An 11 g objective, 28 mm across with a convex rear face of 156 mm radius, has to be kept against its ledge in the front ring of an opera glass. The ring is open at the rear and has an M29 × 0.5 internal thread reaching 2.4 mm in from its rear face; the lens surface at 27 mm diameter lies 2 mm inside that face, and there are 10 mm of free space behind. Light leaves the lens as a beam 26.1 mm wide that must neither be cut nor meet a shiny surface, the piece can be reached only from behind, and 4000 are made a year.

A threaded ring suits this best: it takes up differences in glass thickness and can come out again for cleaning. It is turned from C360 brass tube and blackened all over, since it stands right beside the beam.

The bore is 27 mm, 0.4 mm a side clear of the light. Because the lens falls away toward its rim, only the edge of that bore touches the glass, in an even circle. The wall is 1 mm up to the M29 thread.

At 2.2 mm long the ring ends 0.2 mm behind the cell, where there is room. Two slots in the rear face, 1.5 mm wide and 0.6 mm deep, take a flat key, and 1.6 mm of full thread remains ahead of them, about three turns. That is ample for 11 g. The bearing face is turned first, then the ring is parted off and slotted on the mill.

CAD program (FreeCAD, mm):

```python
"""Lens retainer. z = 0 is the face that bears on the lens, 2 mm inside the cell's rear face; z rises toward the rear."""

import FreeCAD as App
import Part
from FreeCAD import Vector

SLOT_W, SLOT_DEEP = 1.5, 0.6  # for the keys of threaded rings
RETAINER_THREAD, RETAINER_BORE, RETAINER_L = 29, 27, 2.2

retainer = Part.makeCylinder(RETAINER_THREAD / 2, RETAINER_L).cut(
    Part.makeCylinder(RETAINER_BORE / 2, RETAINER_L)
)
slot = Part.makeBox(
    SLOT_W,
    2 * RETAINER_THREAD,
    SLOT_DEEP,
    Vector(-SLOT_W / 2, -RETAINER_THREAD, RETAINER_L - SLOT_DEEP),
)

result = retainer.cut(slot)
Part.show(result)
```
